In a leg-exercising machine a bent push tube, the yoke, meets the calf tube at 30°. This piece joins them on the left side, and houses the knob that locks a sliding inner tube.

Datum: where both axes cross; distances run away from the knee.
- Calf tube: 19 across, ends at 64, with an 8.1 mm hole at 47 in its outer side, square to the plane of both axes.
- Knob: M6, in a steel self-cutting insert, 8 across and 14 long, which lies from 8.3 to 22.3 from the calf tube's axis and passes that hole. The knob's hub comes down to 24.
- Yoke: 16 across, starts at 38, with a 4 mm cross-pin hole at 53, parallel to the knob.
- A cloth sling ends at -9 on the calf tube.
- Load: 165 N square to the yoke, in the plane of both axes, 287 along it.
- Touched and wiped daily; 1,000 a year.

Two tubes at 30° with a threaded boss would be an awkward thing to mill or weld. As a moulding in 30% glass-filled nylon it is one smooth piece.

The barrel is 27 mm across and runs from -8 to 63 on the calf tube, with walls of 4 mm. Its bore comes from a tapered loose core and is reamed to 19.05, so it fits the tube along its whole length.

The branch is 23 mm across, with a 16.1 mm socket from 38 to 65, formed by a slide. At the socket's floor the load bends it with 165 N x 249 mm = 41 N m. Over 908 mm³ that is 45 MPa, against roughly 100 MPa for damp glass-filled nylon. But a sharp corner where the branch meets the barrel could double the stress there to 90 MPa and leave next to no margin. So that corner has a radius of 2 mm, half the barrel's wall, all round, which keeps the rise to about 1.5 times, or 68 MPa. Behind the socket a pocket hollows the thick crotch, which would otherwise sink and leave voids.

The knob's boss is 17 mm across and ends 22 mm from the axis, below the knob's hub. The insert passes through it into the tube's hole, so it also pins the sleeve in place.

The part in CadQuery (millimetres):

```python
"""Sleeve left.

The origin lies where both axes cross, with x along the yoke. YOKE_ROOT, SLEEVE_X0, SLEEVE_X1 and SLEEVE_KNOB
are measured along the calf tube from the knee: take off 252 for distances from the crossing.
"""

import math
import cadquery as cq

YOKE_ROOT = 252
YOKE_ANGLE = 30
TUBE = 19
INNER = 16
YOKE_START = 38
PIN_D = 4  # the cross-pin through the yoke's socket
SLEEVE_X0 = 244
SLEEVE_X1 = 315
SLEEVE_D = 27
SLEEVE_KNOB = 299
SLEEVE_BOSS = 17
SLEEVE_BOSS_H = 22
INSERT_PILOT = 7.3
BRANCH_D, BRANCH_L, BRANCH_PIN = 23, 65, 53
BRANCH_ROOT_R = 2  # in the corner between branch and barrel: half the barrel's wall

COS, SIN = math.cos(math.radians(YOKE_ANGLE)), math.sin(math.radians(YOKE_ANGLE))
CALF = cq.Plane(origin=(-YOKE_ROOT * COS, -YOKE_ROOT * SIN, 0), xDir=(0, 0, 1), normal=(COS, SIN, 0))  # at the knee, facing along the tube
YOKE = cq.Plane(origin=(0, 0, 0), xDir=(0, 0, 1), normal=(1, 0, 0))
KNOB_X, KNOB_Y = (SLEEVE_KNOB - YOKE_ROOT) * COS, (SLEEVE_KNOB - YOKE_ROOT) * SIN


def post(at, way, height, d, draft=1):
    """A boss or core pin: d across at its start, narrowing along its way."""
    end_r = d / 2 - height * math.tan(math.radians(draft))
    return cq.Workplane(obj=cq.Solid.makeCone(d / 2, end_r, height, cq.Vector(*at), cq.Vector(*way)))


def round_calf_tube(x0, x1, d):
    return cq.Workplane(CALF).workplane(offset=x0).circle(d / 2).extrude(x1 - x0)


def sleeve_pilot():
    return post((KNOB_X, KNOB_Y, SLEEVE_BOSS_H + 1), (0, 0, -1), SLEEVE_BOSS_H - 5, INSERT_PILOT + 0.2, 0.6)


def sleeve_socket():
    """The yoke's socket, and the pocket that cores the crotch under it."""
    pocket = post((YOKE_START, 0, 0), (-1, 0, 0), 26, INNER - 0.4).cut(round_calf_tube(SLEEVE_X0, 2 * SLEEVE_X1, TUBE + 5))
    socket = cq.Workplane(YOKE).workplane(offset=YOKE_START).circle((INNER + 0.1) / 2).extrude(BRANCH_L)
    return socket.union(pocket)


# It sits fixed on the calf tube; its branch lies along x. The knob's boss points along z.
barrel = round_calf_tube(SLEEVE_X0, SLEEVE_X1, SLEEVE_D).edges("%CIRCLE").fillet((SLEEVE_D - TUBE) / 2 - 0.2)
branch = cq.Workplane(YOKE).circle(BRANCH_D / 2).extrude(BRANCH_L)

sleeve = (
    barrel.union(branch)
    .edges("%BSPLINE")  # only the corner between the two is neither straight nor a circle
    .fillet(BRANCH_ROOT_R)
    .union(post((KNOB_X, KNOB_Y, 5), (0, 0, 1), SLEEVE_BOSS_H - 5, SLEEVE_BOSS))
    .cut(sleeve_pilot())
    .cut(sleeve_socket())
    .cut(round_calf_tube(SLEEVE_X0, SLEEVE_X1, TUBE + 0.05))
)

pin = cq.Workplane("XY", origin=(BRANCH_PIN, 0, 0)).circle(PIN_D / 2).extrude(BRANCH_D, both=True)

result = sleeve.cut(pin)
```
